On our cable reel, a distance counter hangs on a flat steel post that stands inboard of the frame. Design the spacer that holds the post's foot off the frame tube.

Datum: the inner side of the 19 mm frame tube. There, a welded sleeve of 9 mm outside diameter ends flush with the tube and passes an M6 bolt, which reaches 11 mm into your part. The post's face is parallel, 57.3 mm away on the same axis. An M6 bolt comes through the post and reaches 13 mm in.

Someone will grab or kick the post, so count on 100 N across the far end. The counter's 4 mm lead is also tied round the part. Wet, dirty service; 600 a year.

A round bar with a thread in each end does this. I turn it from 303, which cuts freely and stands the wet: faced, chamfered 0.5 mm and tapped M6 at both ends.

The length is 57.3 mm and the diameter 16. The threads are 16 mm deep, so the longer bolt, at 13, never bottoms; 25 mm of solid bar remains between them.

The 100 N make 5.7 N m at the frame end. Round the 6 mm hole, a 16 mm bar has a section modulus of 394 mm³, so it sees 15 MPa.

The joint is the weaker place, because across the round tube the arm bears only on the 9 mm sleeve. To keep it from rocking, the bolt must clamp with 5,700 / 4.5 = 1.3 kN. A tightened stainless M6 gives several times that.

The part in build123d (millimetres):

```python
"""Post arm."""

import math
from build123d import *

K_FACTOR = 0.38
TUBE_D = 19
SIDE_Y = 117
GUIDE_AT, GUIDE_SKEW, GUIDE_DIP = (-79, -85, 630), 25, 4
POST_T = 3
POST_TAB = (10, 28)
ARM_D, ARM_TAP = 16, 16
PIVOT_GAP = 0.9
COUNTER_AT = (-45, -32, -50)
COUNTER_PIVOT = (-24, 20)


def at(origin, z_dir=(0, 0, 1), x_dir=None):
    return Plane(origin=origin, x_dir=x_dir, z_dir=z_dir).location


def spot(frame, x=0, y=0, z=0):
    return tuple((frame * Pos(x, y, z)).position)


def way(frame, x=0, y=0, z=0):
    return tuple((frame * Pos(x, y, z)).position - frame.position)


FLIP = Rot(180, 0, 0)
LEVEL = Pos(GUIDE_AT) * Rot(0, 0, 180 + GUIDE_SKEW)
FEED = LEVEL * Rot(0, GUIDE_DIP, 0)
COUNTER = FEED * at(COUNTER_AT, (0, 1, 0), (-1, 0, 0))
PIVOT = COUNTER * Pos(*COUNTER_PIVOT, 0)
POST = at(spot(PIVOT, z=-PIVOT_GAP), way(LEVEL, y=-1), way(LEVEL, x=1)) * Rot(180, 0, 0) * Pos(0, 0, -POST_T)
UP = (Align.CENTER, Align.CENTER, Align.MIN)
CUT = Mode.SUBTRACT


def half_section(outside, inside=0, grooves=(), recesses=()):
    """The section of a turned piece in the XZ plane. inside is an outline or the diameter of a plain bore."""
    if not isinstance(inside, list):
        inside = [(inside, outside[0][1]), (inside, outside[-1][1])]
    with BuildSketch(Plane.XZ) as section:
        Polygon(*[(d / 2, z) for d, z in outside + inside[::-1]], align=None)
        for d, z0, z1 in grooves:
            with Locations((d / 2, z0)):
                Rectangle(d, z1 - z0, align=Align.MIN, mode=CUT)
        for d, z0, z1 in recesses:
            with Locations((0, z0)):
                Rectangle(d / 2, z1 - z0, align=Align.MIN, mode=CUT)
    return section.sketch


def allowance(angle, radius, t):
    return math.radians(abs(angle)) * (radius + K_FACTOR * t)


def fold(x, angle, radius, t):
    """Where the flat beyond a bend that starts at x comes to lie."""
    z = t + radius if angle > 0 else -radius
    return Pos(x, 0, z) * Rot(0, -angle, 0) * Pos(-x - allowance(angle, radius, t), 0, -z)


POST_BEND = (POST_TAB[0], -GUIDE_SKEW, POST_T)
POST_WEB = POST * fold(*POST_BEND, POST_T)
POST_Y = spot(POST_WEB, z=POST_T)[1]
ARM_L = POST_Y + SIDE_Y - TUBE_D / 2
ARM_OUT = [(ARM_D - 1, 0), (ARM_D, 0.5), (ARM_D, ARM_L - 0.5), (ARM_D - 1, ARM_L)]

with BuildPart() as arm:
    revolve(half_section(ARM_OUT), Axis.Z)
    with Locations(Location(), Pos(0, 0, ARM_L) * FLIP):
        Cylinder(6 / 2, ARM_TAP, align=UP, mode=CUT)

result = arm.part
```
